A pool robot's supply cable, 8 mm across, enters through its side, and people will pull the robot by it. The fitting that holds the cable is made as two like halves, because the cable already has its plug on. Design the half; we need 40,000 a year.

Datum: the cable's axis and the outer face of the side cover, inward negative. The cable passes a 22 mm hole in the cover, then holes of 21.4 in the frame (−8 to −5.5) and in the hull's wall (−24 to −21.6). Behind the cover, the frame offers bosses for two 3.5 mm thread-forming screws, level with the axis and 21 to each side. The fitting may stand out 30 mm.

It must hold 200 N in any direction, taken 19 mm outside the cover, without kinking or cutting the cable. Sun and chlorinated water.

A sideways pull is the hard case, so the clamp doesn't rely on its flange. Joined, the halves form a 21 mm spigot that reaches through frame and hull. With 200 N at 19 mm, the frame's edge carries 200 × 41.9/16.2, about 520 N, and the hull about 320 N. A cable pulled square leaves over the fitting's mouth, though, with its axis 33 mm out. Then the frame carries 200 × 55.9/16.2, about 690 N or 13 MPa on its hole, and the hull about 490 N, which both can bear. The two outer screws only keep it in.

Glass-filled PP is stiff and unharmed by pool water. Sun turns plain PP brittle, so it must be a black, UV-stabilised grade. The narrow neck beside the flange, 13.4 mm outside and 8.4 inside, sees about 16 MPa from a pull at 19 mm, and 30 MPa from one at 33 mm, if the halves act as one. Only two screws keep them from sliding on each other, though. If they slide, a pull square to their joint would give a plain neck 78 MPa, about what this PP breaks at. So each half has a rib along its crown from flange to trumpet, 2.5 mm thick and reaching 12 mm from the axis; that brings the stress down to about 42 MPa.

Three ridges bite 0.4 mm into the cable, to hold it lengthwise. At 200 N their steps, 29 mm² in all, press on its jacket with 7 MPa. That is much for a soft jacket, so the grip is still to be proved on the real cable before the mould is made.

Outside the ridges the bore opens into a trumpet, a full quarter round of 12 mm radius, 1.5 times the cable, from 17 to 29 mm out. A cable pulled square lies on that round all the way. A funnel with an 18 mm mouth would turn it by only 34°, round a radius of 6 mm, and leave the other 56° to the mouth's bare edge. The trumpet's mouth is 33 mm wide and clears the heads of the outer screws by 1 mm.

Each half has one clearance lug and one pilot boss, 9 mm to either side. Turned over, a half fits its twin, so one mould makes both. It parts at the face where they meet.

The model, in CadQuery:

```python
"""Cable clamp. One of two like halves, which bite into the cable and lead it out through a trumpet. Their spigot takes its side pull into frame and hull.
The x axis is the cable's, outward positive, with the side cover's outer face at x = 184; the halves meet at z = 0. CABLE_Z, the cable's height in the robot, only serves to find the hull's wall."""

import math
import cadquery as cq

WALL = 2.5
DRAFT, FINE_DRAFT, BORE_DRAFT = 1, 0.6, 0.55
SMALL_PILOT, SMALL_CLEAR, SMALL_BOSS = 2.8, 3.9, 7.5  # for 3.5 thread-forming screws
CHAMFER = 0.5
SKIRT_X = 213
RECESS_X = 184
CABLE_D, CABLE_Z, CABLE_HOLE_D = 8, 128, 21.4  # the holes pass its plug
ANCHOR_Y, ANCHOR_T, CLAMP_X, CLAMP_SCREW_Y, CLAMP_LUG_H, BITE, TRUMPET_D = 21, 3, 195, 9, 4, 0.4, 33
TRUMPET_R, RIB_TOP = 12, 12  # the trumpet's round, 1.5 times the cable, and the crown rib's reach from the axis
HULL_X = 161
HULL_Z = 20.5
HULL_DRAFT = 0.75
THIN = 2


def hull_x(z):
    return HULL_X + (z - HULL_Z) * math.tan(math.radians(HULL_DRAFT))


r, spigot, mouth, bite = CABLE_D / 2 + 0.2, CABLE_HOLE_D / 2 - 0.2, TRUMPET_D / 2, CABLE_D / 2 - BITE
start, flange, throat, back = hull_x(CABLE_Z) - WALL, RECESS_X + ANCHOR_T / 2, SKIRT_X - TRUMPET_R, SKIRT_X - WALL
bites = [(CLAMP_X + 4.5 * k + x, y) for k in (-1, 0, 1) for x, y in ((-1.2, r), (-0.3, bite), (0.3, bite), (1.2, r))]
inside = [(start, spigot - THIN), (RECESS_X - 1, spigot - THIN), (RECESS_X, r), *bites, (throat, r)]
outside = [(flange, r + WALL), (flange, spigot), (start + CHAMFER, spigot), (start, spigot - CHAMFER)]
lug, pilot = (CLAMP_X, CLAMP_SCREW_Y), (CLAMP_X, -CLAMP_SCREW_Y)


def trumpet_middle(radius):
    """The middle of a quarter round about the trumpet's centre."""
    reach = radius * math.sqrt(0.5)
    return throat + reach, r + TRUMPET_R - reach


anchor = (
    cq.Workplane("YZ", origin=(RECESS_X, 0, 0))
    .polyline([
        (ANCHOR_Y + 6, 0), (ANCHOR_Y + 5.8, 6), (spigot, spigot + 3),
        (-spigot, spigot + 3), (-ANCHOR_Y - 5.8, 6), (-ANCHOR_Y - 6, 0),
    ])
    .close()
    .extrude(ANCHOR_T)
    .edges("|X").edges(">>Z[1]").fillet(2)
    .edges("|X").edges(">Z").fillet(4)
)
wedge = cq.Workplane("XY").center(flange, 0).rect(ANCHOR_T, 3 * ANCHOR_Y).extrude(CABLE_HOLE_D, taper=FINE_DRAFT)

lug_boss = cq.Workplane("XY").center(*lug).circle((SMALL_BOSS + 1) / 2).extrude(CLAMP_LUG_H, taper=DRAFT)
pilot_boss = cq.Workplane("XY").center(*pilot).circle(SMALL_BOSS / 2).extrude(10, taper=DRAFT)
# the crown's rib
rib = (
    cq.Workplane("XY")
    .center((flange + back) / 2, 0)
    .rect(back - flange, WALL + 0.3)
    .extrude(RIB_TOP, taper=FINE_DRAFT)
)

# Room for the cable; this cut ends inside the wall that follows
room = (
    cq.Workplane("XY")
    .polyline([(RECESS_X, 0), (RECESS_X, r + 1), (throat + 3, r + 1), (SKIRT_X - THIN, RIB_TOP), (SKIRT_X - THIN, 0)])
    .close()
    .revolve(360, (0, 0, 0), (1, 0, 0))
)
wall = (
    cq.Workplane("XY")
    .polyline(inside)
    .threePointArc(trumpet_middle(TRUMPET_R), (SKIRT_X, r + TRUMPET_R))
    .lineTo(SKIRT_X, mouth)
    .lineTo(back, mouth)
    .lineTo(back, r + TRUMPET_R)
    .threePointArc(trumpet_middle(TRUMPET_R - WALL), (throat, r + WALL))
    .polyline(outside, includeCurrent=True)
    .close()
    .revolve(180, (0, 0, 0), (1, 0, 0))
)

anchor_holes = (
    cq.Workplane("YZ", origin=(RECESS_X, 0, 0))
    .pushPoints([(ANCHOR_Y, 0), (-ANCHOR_Y, 0)])
    .circle(SMALL_CLEAR / 2)
    .extrude(ANCHOR_T)
)
head_room = (
    cq.Workplane("XY", origin=(0, 0, CLAMP_LUG_H))
    .center(*lug)
    .circle((SMALL_BOSS - 0.3) / 2)
    .extrude(10, taper=-DRAFT)
)
lug_hole = cq.Workplane("XY").center(*lug).circle(SMALL_CLEAR / 2).extrude(CLAMP_LUG_H)
pilot_hole = cq.Workplane("XY").center(*pilot).circle(SMALL_PILOT / 2).extrude(10, taper=BORE_DRAFT)

result = (
    anchor.intersect(wedge)
    .union(lug_boss)
    .union(pilot_boss)
    .union(rib)
    .cut(room)
    .union(wall)
    .cut(anchor_holes)
    .cut(head_room)
    .cut(lug_hole)
    .cut(pilot_hole)
)
```
